The last reduction of a barn robot's wheel drive: this gear turns the wheel shaft.
- Mating pinion: 18 teeth, module 2.5, 20°, 30 mm wide, axis 112.5 mm away. Ratio 4:1.
- Shaft 30 mm, with an 8 × 7 × 36 key to DIN 6885.
- Along the shaft the gear fills 38 mm, from a shim (taken as 0) to a collar. The pinion lies from 9 to 39 mm.
- Screw heads on the case wall reach up to 9 mm, within 90 mm of the shaft's axis. Bolt tips on the far side begin at 45 mm.
- The case floor is 100 mm from the axis.
- Torque 130 Nm, peak 190; 12 rpm, both directions, in grease.
- 100 needed each year.

4:1 on 18 teeth means 72 teeth, a pitch diameter of 180 mm and 185 mm over the tips. That clears the case floor by 7.5 mm.

At peak, the teeth carry 190 / 0.09 = 2.1 kN. On a 25 mm face that bends them with only about 80 MPa, but their flanks see roughly 730 MPa of contact pressure. So surface hardness decides the steel: 16MnCr5, hobbed and case-hardened, with the bore ground afterwards to remove distortion.

The face can't fill all 38 mm, because it sweeps over the screw heads. I start the teeth at 13 mm, 4 mm clear of them, and end them at 38 mm, inside the pinion's width. A 48 mm hub fills the first 13 mm, so the gear is clamped over its full length and the whole key has a seat. The broached keyway is 3.3 mm deep and leaves 5.7 mm of hub above it. The teeth are cut 0.1 mm thin for backlash.

The model, in CadQuery:

```python
"""Gear."""

import math
import cadquery as cq

MODULE = 2.5
GEAR_TEETH = 72
BACKLASH = 0.1
SHAFT_D = 30
KEY, KEY_DEPTHS, KEYWAY_R = (36, 8, 7), (4, 3.3), 0.5  # DIN 6885 A 8 x 7: depth in shaft and hub
GEAR_LONG = 38
GEAR_WIDE = 25
GEAR_HUB_D = 48


def tan(degrees):
    return math.tan(math.radians(degrees))


def polar(r, degrees):
    return r * math.cos(math.radians(degrees)), r * math.sin(math.radians(degrees))


def turned(profile):
    """A solid of revolution about z from its (radius, z) corners."""
    return cq.Workplane("XZ").polyline(profile).close().revolve(360, (0, 0, 0), (0, 1, 0))


def spur(teeth, start, wide):
    """Involute teeth of 20 degrees, the first on x, with rounded roots."""
    pitch = MODULE * teeth / 2
    base, tip, root, round_off = pitch * math.cos(math.radians(20)), pitch + MODULE, pitch - 1.25 * MODULE, (0.3 + 3 / teeth) * MODULE

    def half_tooth(r):
        press = math.acos(min(base / r, 1))
        return math.degrees((math.pi * MODULE / 2 - BACKLASH) / 2 / pitch + tan(20) - math.radians(20) - math.tan(press) + press)

    foot = root + round_off
    toe, step = half_tooth(foot) + math.degrees(0.8 * round_off / root), 360 / teeth
    radii = [foot + (tip - foot) * k / 5 for k in range(6)]

    outline = cq.Workplane("XY", origin=(0, 0, start)).moveTo(*polar(root, toe - step))
    for centre in (k * step for k in range(teeth)):
        rising = [polar(r, centre - half_tooth(r)) for r in radii]
        falling = [polar(r, centre + half_tooth(r)) for r in reversed(radii)]
        outline = (
            outline.lineTo(*polar(root, centre - toe))
            .radiusArc(rising[0], round_off)
            .spline(rising[1:], includeCurrent=True)
            .lineTo(*falling[0])
            .spline(falling[1:], includeCurrent=True)
            .radiusArc(polar(root, centre + toe), round_off)
        )
    return outline.close().extrude(wide)


def bore_profile(d, long):
    """A through bore with a lead-in at each end."""
    return [(d / 2 + 0.5, 0), (d / 2, 0.5), (d / 2, long - 0.5), (d / 2 + 0.5, long)]


def keyed_bore(d, long, key_wide, key_deep):
    """A bore with a DIN 6885 keyway toward x, as a solid to cut away."""
    keyway = (
        cq.Workplane("XY")
        .center(d / 2 + key_deep - key_wide, 0)
        .rect(2 * key_wide, key_wide)
        .extrude(long)
        .edges("|Z")
        .fillet(KEYWAY_R)
    )
    return turned([(0, 0), *bore_profile(d, long), (0, long)]).union(keyway)


GEAR_SIDE = GEAR_LONG - GEAR_WIDE
GEAR_HUB = [(GEAR_HUB_D / 2 - 1, 0), (GEAR_HUB_D / 2, 1), (GEAR_HUB_D / 2, GEAR_SIDE - 1), (GEAR_HUB_D / 2 + 1, GEAR_SIDE)]

hub = turned([(0, 0), *GEAR_HUB, (0, GEAR_SIDE)])
gear = (
    spur(GEAR_TEETH, GEAR_SIDE, GEAR_WIDE)
    .union(hub)
    .cut(keyed_bore(SHAFT_D, GEAR_LONG, KEY[1], KEY_DEPTHS[1]))
)

result = gear
```
